This body of a pneumatic swivel unit holds two rack pistons either side of an upright pinion; 1,500 are needed a year. From the centre of its mounting face, with z up the pinion axis, the pistons run along y at x = ±17.5, z = 22 mm in M24 × 1 sleeves with Ø25 seats starting 26 mm from the pinion axis, bearings of Ø34.9 and Ø26 rest on shoulders at z = 33.8 and 12.4, a Ø48 × 4.5 mm air flange closes the underside, and the machine has Ø10 centring sleeves over M6 screws at y = ±35. At x = 0, the front (-y) end takes a cover's M4 screw at z = 14.5 and an M5 clamp screw at z = 29.5, and the rear end a cover's two M4 screws at z = 16.5 and 27.5. The pinion's Ø35 head turns in an O-ring at z = 40.1. The body bears 800 N axially or 10 N m of tilt, is washed down, takes 8 bar air at M5 ports on the +x side for four piston chambers and four channels in the air flange, and holds 4 mm magnetic switches along the left piston.

The long passages decide the process. Air must reach chambers at both ends, and a 3.3 mm hole drilled through 105 mm is slow and wanders. An extruded 6063 section brings two such galleries, the Ø20.5 piston cores and four switch grooves in one die, which 1,500 a year can carry.

The section is 69 × 42 mm. Its left side slopes above and below the piston, so the grooves come close to the magnet. Behind the entry chamfers, about 0.8 mm of wall remains between a groove and the wider sleeve mouth.

The sleeve bores step from Ø25.7 at the mouth to Ø25. The inner seal therefore passes the milled air crescents untouched and enters its seat over a 30° ramp. Cross drillings from the port side join the galleries to three of the crescents; the fourth, at the right front (+x, -y), cuts straight into the upper gallery. The M6 threads keep 10 mm of length beyond the 4 mm centring seats. Anodising protects against washing, with the fits masked.

The model, in CadQuery:

```python
"""Housing."""

import math
import cadquery as cq


class Tapped:  # a tapped hole: size, pitch, depth of the thread and of its drilling
    def __init__(self, d, pitch, thread, depth):
        self.d, self.pitch, self.thread, self.depth = d, pitch, thread, depth

    def drilled_to(self, depth):
        return Tapped(self.d, self.pitch, self.thread, depth)


class Drilled:
    def __init__(self, d, depth):
        self.d, self.depth = d, depth


class Seal:  # an O-ring
    def __init__(self, bore, cord):
        self.bore, self.cord = bore, cord


class Bearing:  # and where its two rings' faces end
    def __init__(self, bore, d, width, inner_d, outer_bore):
        self.bore, self.d, self.width, self.inner_d, self.outer_bore = bore, d, width, inner_d, outer_bore


EDGE = 0.3  # broken edges
RAMP, RAMP_ANGLE = 0.35, 30  # the lead-in where a seal is pushed home
RAMP_SLOPE = math.tan(math.radians(RAMP_ANGLE))
DRILL_POINT = 140
SEAL_GROOVE_W = 2
SMALL_SEAL_H = 0.8  # for a 1 cord at rest
HALF_LENGTH = 52.5
LEFT, RIGHT = -34, 35
HEIGHT = 42
AXIS_Z, BORE_X = 22, 17.5  # the two piston axes
SLOPE_X, SLOPE_FOOT, SLOPE_TOP = -25.5, 7.7, 20  # the grooved slopes, from the piston axes' height
CORNER_R = 1.5
GROOVE_D, GROOVE_THROAT, GROOVE_SUNK, GROOVE_LIP_R = 4.2, 3.2, 2.2, 0.4  # C-slots for 4 mm magnetic switches
GROOVE_PLACES = (6.2, 12.2)  # down each slope
CORE_D = 20.5  # the bores between the sleeves
SEAT_D, SEAT_END = 25, 26  # sleeve seats; lengths along the bores count from the swivel axis
MOUTH_D, MOUTH_END = SEAT_D + 2 * RAMP, 42.3  # the seats' wider mouths let the inner seals pass the crescents untouched
SLEEVE_THREAD = Tapped(24, 1, HALF_LENGTH - 11.2, HALF_LENGTH - 8.6)
GEAR_ROOM_D, HEAD_ROOM_D = 23, 35.7
OUTER_GROOVE_D = 37.7
OUTER_SEAL_Z = 40.1
BASE_D = 48
BASE_T = 4.6
BASE_SEAL, BASE_SEAL_W = Seal(28.5, 1), 1.5
BASE_SCREWS, BASE_TAPPED = [(-20.2, 0), (20.2, 0)], Tapped(3, 0.5, 5.4, 6.2)
CENTRING = Drilled(10, 4)  # H7 seats for 10 mm centring sleeves
MOUNTS, MOUNT_TAPPED = [(0, -35), (0, 35)], Tapped(6, 1, 14, 16)
CLAMP_UP = 7.5  # the clamp screw, above the piston axes
CLAMP_TAPPED = Tapped(5, 0.8, 10.8, 12.4)
COVER_SCREW_UP, COVER_TAPPED = -7.5, Tapped(4, 0.7, 8.8, 10.2)
REAR_SCREWS_UP, REAR_TAPPED = (-5.5, 5.5), Tapped(4, 0.7, 8.1, 9.5)
UPPER_BEARING, UPPER_SHOULDER = Bearing(25.4, 34.924, 4.762, 28.8, 31.6), 11.8  # shoulders count from the piston axes' height
LOWER_BEARING, LOWER_SHOULDER = Bearing(17, 26, 5, 20.2, 22.8), 9.6  # 71803
UPPER_FACE = UPPER_SHOULDER + UPPER_BEARING.width
UPPER_SEAT_D = UPPER_BEARING.d + 0.02
LOWER_SEAT_D = LOWER_BEARING.d - 0.02
UPPER_RELIEF = Drilled(UPPER_BEARING.outer_bore, 0.5)  # under its inner ring
PORT = Tapped(5, 0.8, 4.7, 6.2)  # M5 air port
UPPER_GALLERY = (28.5, 37.3)
LOWER_GALLERY, GALLERY_D = (27, 3.2), 3.3  # both galleries come with the extrusion
GALLERY_TAPPED = Tapped(4, 0.7, 5.4, 6.6)  # for the plugs of the lower gallery
AIR_Y, AIR_LOW_Z = 44, 5.5  # cross drillings and drive ports
PORT_A, CROSSING_A = PORT.drilled_to(13), PORT.drilled_to(47)
PORT_B, CROSSING_B = PORT.drilled_to(9), Drilled(3.5, 46)
CRESCENT_D, CRESCENT_W, CRESCENT_OFFSET = 20, 3, 8.5  # open each bore into its drilling, or the right front one into the upper gallery
CRESCENTS = [(-1, -1, -72), (1, -1, 54), (-1, 1, 61), (1, 1, -75)]  # side, end, direction from +x
VENT = PORT.drilled_to(8)  # lets what seeps past the seals out of the gear room
FEED_Z, FEED_D, FEED_RISER = 7.6, 3.2, Drilled(2.5, 3)  # side drillings and their risers from the recess
FEED_POINTS = [(18, 6), (-6, 18), (6, -18), (18, -6)]  # where each channel passes from housing to flange
FEED_OVERRUN = 0.5  # a side drilling passes the middle of its riser
FEED_SEAT_D = 5


def polar(r, angle):
    return r * math.cos(math.radians(angle)), r * math.sin(math.radians(angle))


def facing(at, outward):
    """A place on a face, with z pointing out of it."""
    return cq.Location(cq.Plane(at, normal=outward))


def turned(points):
    """A turned shape, from its (diameter, z) corners."""
    section = cq.Workplane("XZ").polyline([(d / 2, z) for d, z in points]).close()
    return section.revolve(360, (0, 0, 0), (0, 1, 0)).val()


def point_length(d, point=DRILL_POINT):
    return d / 2 / math.tan(math.radians(point / 2))


def hole(size):
    """What a drill, and a tap after it, take out below z = 0."""
    drill = size.d
    corners = [(0, 0), (size.d, 0)]
    if isinstance(size, Tapped):
        drill = size.d - size.pitch
        corners += [(size.d, -size.thread), (drill, -size.thread)]
    return turned(corners + [(drill, -size.depth), (0, -size.depth - point_length(drill))])


def seat(size, mouth=0, slope=1):
    """A flat-bottomed bore below z = 0, with a lead-in."""
    corners = [(0, 0), (size.d + 2 * mouth, 0)]
    if mouth:
        corners.append((size.d, -mouth / slope))
    return turned(corners + [(size.d, -size.depth), (0, -size.depth)])


def ring_groove(seal, width, depth):
    """A face groove for an O-ring, below z = 0."""
    middle = seal.bore + seal.cord
    return turned([(middle - width, 0), (middle + width, 0), (middle + width, -depth), (middle - width, -depth)])


def extrusion():
    """The extruded body, with its switch grooves."""
    body = (
        cq.Workplane("XZ")
        .polyline([(SLOPE_X, 0), (RIGHT, 0), (RIGHT, HEIGHT), (SLOPE_X, HEIGHT), (LEFT, AXIS_Z + SLOPE_FOOT),
                   (LEFT, AXIS_Z - SLOPE_FOOT), (SLOPE_X, AXIS_Z - SLOPE_TOP)])
        .close()
        .extrude(HALF_LENGTH, both=True)
        .edges("|Y and >X")
        .fillet(CORNER_R)
    )
    half = GROOVE_THROAT / 2
    neck = math.sqrt((GROOVE_D / 2) ** 2 - half ** 2) - GROOVE_SUNK  # where the throat meets the round
    for way in (1, -1):
        slope = cq.Plane((SLOPE_X, 0, AXIS_Z + way * SLOPE_TOP),
                         (SLOPE_X - LEFT, 0, way * (SLOPE_TOP - SLOPE_FOOT)), (0, -1, 0))
        for along in GROOVE_PLACES:
            groove = (
                cq.Workplane(slope)
                .moveTo(-along - half, way * GROOVE_SUNK)
                .lineTo(-along - half, way * neck)
                .threePointArc((-along, -way * (GROOVE_SUNK + GROOVE_D / 2)), (-along + half, way * neck))
                .lineTo(-along + half, way * GROOVE_SUNK)
                .close()
                .extrude(HALF_LENGTH, both=True)
            )
            body = body.cut(groove)
    # The lips are the only long edges between the ends of the slopes
    return body.edges("|Y").filter(lambda e: LEFT + 0.5 < e.Center().x < SLOPE_X - 1).fillet(GROOVE_LIP_R)


HOUSING_VOIDS = [((-BORE_X, AXIS_Z), CORE_D), ((BORE_X, AXIS_Z), CORE_D), (UPPER_GALLERY, GALLERY_D), (LOWER_GALLERY, GALLERY_D)]

housing = extrusion().faces("<Y or >Y").edges().chamfer(EDGE)
for (x, z), d in HOUSING_VOIDS:
    housing = housing.cut(cq.Workplane("XZ").center(x, z).circle(d / 2).extrude(HALF_LENGTH, both=True))

# Sleeve seats and gallery plugs in both ends
for end in (-1, 1):
    outward = (0, end, 0)
    for x in (-BORE_X, BORE_X):
        face = facing((x, end * HALF_LENGTH, AXIS_Z), outward)
        inner = facing((x, end * MOUTH_END, AXIS_Z), outward)
        housing = (
            housing
            .cut(seat(Drilled(MOUTH_D, HALF_LENGTH - MOUTH_END), RAMP, RAMP_SLOPE).moved(face))
            .cut(seat(Drilled(SEAT_D, MOUTH_END - SEAT_END), RAMP, RAMP_SLOPE).moved(inner))
            .cut(seat(Drilled(SLEEVE_THREAD.d, SLEEVE_THREAD.thread)).moved(face))
            .cut(seat(Drilled(SLEEVE_THREAD.d - SLEEVE_THREAD.pitch, SLEEVE_THREAD.depth)).moved(face))
        )
    for (x, z), tapped in ((UPPER_GALLERY, PORT), (LOWER_GALLERY, GALLERY_TAPPED)):
        housing = housing.cut(hole(tapped).moved(facing((x, end * HALF_LENGTH, z), outward)))
housing = housing.cut(hole(CLAMP_TAPPED).moved(facing((0, -HALF_LENGTH, AXIS_Z + CLAMP_UP), (0, -1, 0))))
housing = housing.cut(hole(COVER_TAPPED).moved(facing((0, -HALF_LENGTH, AXIS_Z + COVER_SCREW_UP), (0, -1, 0))))
for up in REAR_SCREWS_UP:
    housing = housing.cut(hole(REAR_TAPPED).moved(facing((0, HALF_LENGTH, AXIS_Z + up), (0, 1, 0))))

# Pinion bore, from the top
above = (0, 0, 1)
outer_groove = (
    cq.Workplane("XY", origin=(0, 0, OUTER_SEAL_Z))
    .circle(OUTER_GROOVE_D / 2)
    .extrude(SEAL_GROOVE_W / 2, both=True)
)
housing = (
    housing
    .cut(seat(Drilled(GEAR_ROOM_D, HEIGHT)).moved(facing((0, 0, HEIGHT), above)))
    .cut(seat(Drilled(HEAD_ROOM_D, HEIGHT - AXIS_Z - UPPER_FACE), EDGE).moved(facing((0, 0, HEIGHT), above)))
    .cut(outer_groove)
    .cut(seat(Drilled(UPPER_SEAT_D, UPPER_BEARING.width), RAMP, RAMP_SLOPE).moved(facing((0, 0, AXIS_Z + UPPER_FACE), above)))
    .cut(seat(UPPER_RELIEF).moved(facing((0, 0, AXIS_Z + UPPER_SHOULDER), above)))
)

# Underside
below = (0, 0, -1)
recess = facing((0, 0, BASE_T), below)
housing = (
    housing
    .cut(seat(Drilled(BASE_D, BASE_T), EDGE).moved(facing((0, 0, 0), below)))
    .cut(seat(Drilled(LOWER_SEAT_D, AXIS_Z - LOWER_SHOULDER - BASE_T), EDGE).moved(recess))
    .cut(ring_groove(BASE_SEAL, BASE_SEAL_W, SMALL_SEAL_H).moved(recess))
)
for x, y in FEED_POINTS:
    place = facing((x, y, BASE_T), below)
    housing = housing.cut(seat(Drilled(FEED_SEAT_D, SMALL_SEAL_H)).moved(place)).cut(hole(FEED_RISER).moved(place))
for x, y in BASE_SCREWS:
    housing = housing.cut(hole(BASE_TAPPED).moved(facing((x, y, BASE_T), below)))
for x, y in MOUNTS:
    place = facing((x, y, 0), below)
    housing = housing.cut(seat(CENTRING, EDGE).moved(place)).cut(hole(MOUNT_TAPPED).moved(place))

# Port side
side = (1, 0, 0)
for x, y in FEED_POINTS:
    place = facing((RIGHT, y, FEED_Z), side)
    housing = housing.cut(hole(PORT).moved(place)).cut(hole(Drilled(FEED_D, RIGHT - x + FEED_OVERRUN)).moved(place))
housing = (
    housing
    .cut(hole(PORT_A).moved(facing((RIGHT, AIR_Y, AIR_LOW_Z), side)))
    .cut(hole(CROSSING_A).moved(facing((RIGHT, -AIR_Y, AIR_LOW_Z), side)))
    .cut(hole(PORT_B).moved(facing((RIGHT, AIR_Y, UPPER_GALLERY[1]), side)))
    .cut(hole(CROSSING_B).moved(facing((RIGHT, AIR_Y, UPPER_GALLERY[1]), side)))
    .cut(hole(VENT).moved(facing((RIGHT, 0, AXIS_Z), side)))
)
for hand, end, angle in CRESCENTS:
    across, up = polar(CRESCENT_OFFSET, angle)
    crescent = (
        cq.Workplane("XZ", origin=(hand * BORE_X + across, end * AIR_Y, AXIS_Z + up))
        .circle(CRESCENT_D / 2)
        .extrude(CRESCENT_W / 2, both=True)
    )
    housing = housing.cut(crescent)

result = housing
```
